Between the two 140 mm square heads of an air-driven diaphragm pump, this part carries the shaft, forms both air chambers and ends the stroke. Measured along the shaft from its middle, the heads seat at ±35 mm, and their 127.8 mm spigots end at ±32 mm and clamp 3.5 mm of PTFE and rubber outside a 112 mm circle; 52 mm pistons have their inner faces at ±24.5 mm and move 4 mm either way, and the shaft's 20.1 x 39 mm bush has a 26 x 3 mm flange and, 33 mm from it at the other end, a retaining ring. Four M8 rods pass in a 104 mm square; on one side sits an air valve, with ways 18 mm apart along the shaft, each sealed by an 8 x 2 mm O-ring, and M5 screws at 26 x 50 mm, and opposite a foot plate with M8 screws 70 mm apart; the air has 5 bar, outside are fumes; we need 40 a year.

One block, 140 mm square and 70 mm thick, keeps shaft bore, chambers and clamping seats in line. It is milled from PP plate: only air touches its inside, and PP bears the fumes outside.

The chamber floors lie 20.5 mm from the middle, so each piston lands after 4 mm. At 5 bar on a mean circle of 82 mm it arrives with up to 0.5 MPa x 5280 mm² = 2640 N; the landing ring from 32 to 52 mm takes this with 2640 / 1319 = 2 MPa. The bush ends 1 mm below either floor and isn't struck. Recesses of 32 mm take its flange and retaining ring.

The diaphragms' seats are 28.7 mm from the middle. That leaves 3.3 mm under the spigots and squeezes the stack by 0.2 mm. As PTFE creeps, each seat also has a groove for an O-ring that keeps pressing.

Each air way runs in from the valve's side and turns into its own chamber outside the piston.

CAD program (build123d, mm):

```python
"""Pump centre block."""

from build123d import *

CUT = Mode.SUBTRACT
RIGHT = (1, 0, 0)
LEFT = (-1, 0, 0)
BACK = (0, 1, 0)
UP = (0, 0, 1)


def mid(pair):
    return (pair[0] + pair[1]) / 2


def span(pair):
    return pair[1] - pair[0]


def about(centre, size):
    return centre - size / 2, centre + size / 2


def row(count, pitch, centre=0):
    return [centre + (k - (count - 1) / 2) * pitch for k in range(count)]


def grid(us, vs):
    return [(u, v) for u in us for v in vs]


FACE_GROOVE = (1.35, 0.75)  # width and depth for an O-ring between two faces, in cords
PUMP_SIDE = 140
PUMP_CENTRE = 64
PUMP_STROKE = 8
CHAMBER_D = 112
DIAPHRAGM_D = 128
DIAPHRAGM = 1.5
BACKUP = 2
DIAPHRAGM_STACK = DIAPHRAGM + BACKUP
DIAPHRAGM_SEAL = (118, 3)
INNER_PISTON = 4
RIM_SQUEEZE = 0.2
SHAFT_LENGTH = PUMP_CENTRE - 2 * (DIAPHRAGM_STACK + INNER_PISTON)
SPIGOT = 3
SHAFT_BUSH_D = 20
SHAFT_BUSH_LENGTH = SHAFT_LENGTH - PUMP_STROKE - 2
BUSH_SEAT = (32, SHAFT_BUSH_LENGTH / 2 - 3)
AIR_WAYS, AIR_SEAL_SEAT = row(2, 18), (12, 1.5)
TIE_RODS = grid(row(2, 104), row(2, 104))
FOOT_PLATE_SCREWS = row(2, 70)
AIR_VALVE_SCREWS = grid(row(2, 26), row(2, 50))


def at(point, way=UP, x=None):
    """The place whose z axis runs from the point along the way."""
    return Location(Plane(point, x_dir=x or (BACK if abs(way[0]) > 0.9 else RIGHT), z_dir=way))


def pad(xs, ys, zs, r=0, mode=Mode.ADD, plane=Plane.XY):
    """A rectangle with corner radius r, extruded through zs."""
    with BuildSketch(plane.offset(zs[0])) as outline:
        with Locations((mid(xs), mid(ys))):
            RectangleRounded(span(xs), span(ys), r) if r else Rectangle(span(xs), span(ys))
    extrude(outline.sketch, span(zs), dir=plane.z_dir, mode=mode)


def slab(width, height, zs, r=0, mode=Mode.ADD):
    pad(about(0, width), about(0, height), zs, r, mode)


def figure(sketch, corners, r=0):
    """Inside the sketch, a polygon with corner radius r. A corner's third value is a radius of its own."""
    with BuildLine(mode=Mode.PRIVATE) as outline:
        Polyline(*[corner[:2] for corner in corners], close=True)
    make_face(outline.edges())
    for u, v, *own in corners:
        if own or r:
            fillet(sketch.vertices().sort_by_distance((u, v, 0))[0], own[0] if own else r)


def boss(d, start, way, length, mode=Mode.ADD):
    with BuildSketch(Plane(start, z_dir=way)) as circle:
        Circle(d / 2)
    extrude(circle.sketch, length, dir=way, mode=mode)


def drill(d, start, way, depth):
    boss(d, start, way, depth, CUT)


def discs(d, points, zs, mode=Mode.ADD, plane=Plane.XY):
    with BuildSketch(plane.offset(zs[0])) as circles:
        with Locations(*points):
            Circle(d / 2)
    extrude(circles.sketch, span(zs), dir=plane.z_dir, mode=mode)


def holes(d, points, zs, plane=Plane.XY):
    discs(d, points, zs, CUT, plane)


def turned(profile, mode=Mode.ADD, place=Location()):
    """A closed profile of (radius, z), revolved about the z axis of the place."""
    with BuildSketch(Plane(place * Location(Plane.XZ))) as section:
        figure(section, profile)
    revolve(section.sketch, Axis(place), mode=mode)


def ring(outside, inside, zs, mode=Mode.ADD, place=Location()):
    turned([(inside / 2, zs[0]), (outside / 2, zs[0]), (outside / 2, zs[1]), (inside / 2, zs[1])], mode, place)


def face_groove(seal, z, way=UP, backed=True):
    """For an O-ring in the face at z, whose piece lies along the way. The outer wall backs the ring against the pressure, unless it hugs a stub."""
    (bore, cord), (width, depth) = seal, (share * seal[1] for share in FACE_GROOVE)
    outside = bore + cord + (cord if backed else width)
    ring(outside, outside - 2 * width, (0, depth), CUT, at((0, 0, z), way))


half, side = PUMP_CENTRE / 2 + SPIGOT, PUMP_SIDE / 2
with BuildPart() as part:
    slab(PUMP_SIDE, PUMP_SIDE, (-half, half), 8)
    floor, rim, bore = (SHAFT_LENGTH - PUMP_STROKE) / 2, PUMP_CENTRE / 2 - DIAPHRAGM_STACK + RIM_SQUEEZE, SHAFT_BUSH_D / 2
    recess, seat = BUSH_SEAT[0] / 2, BUSH_SEAT[1]
    chamber = [(0, seat - 1), (bore, seat - 1), (bore + 1, seat), (recess, seat), (recess, floor), (CHAMBER_D / 2, floor), (CHAMBER_D / 2, rim), (DIAPHRAGM_D / 2, rim),
               (DIAPHRAGM_D / 2, half), (0, half)]
    for s, way in zip((-1, 1), AIR_WAYS):
        turned([(r, s * z) for r, z in chamber], CUT)
        face_groove(DIAPHRAGM_SEAL, s * rim, (0, 0, -s))
        drill(6, (-side, 0, way), RIGHT, 33)  # air from the spool valve
        drill(AIR_SEAL_SEAT[0], (-side, 0, way), RIGHT, AIR_SEAL_SEAT[1])
        drill(5.5, (-42, 0, s * floor), (0, 0, -s), floor - abs(way))
    holes(SHAFT_BUSH_D, [(0, 0)], (-half, half))
    holes(9, TIE_RODS, (-half, half))
    for v in FOOT_PLATE_SCREWS:
        drill(8, (side, v, 0), LEFT, 22)
    for u, v in AIR_VALVE_SCREWS:
        drill(5, (-side, v, u), RIGHT, 14)

result = part.part
```
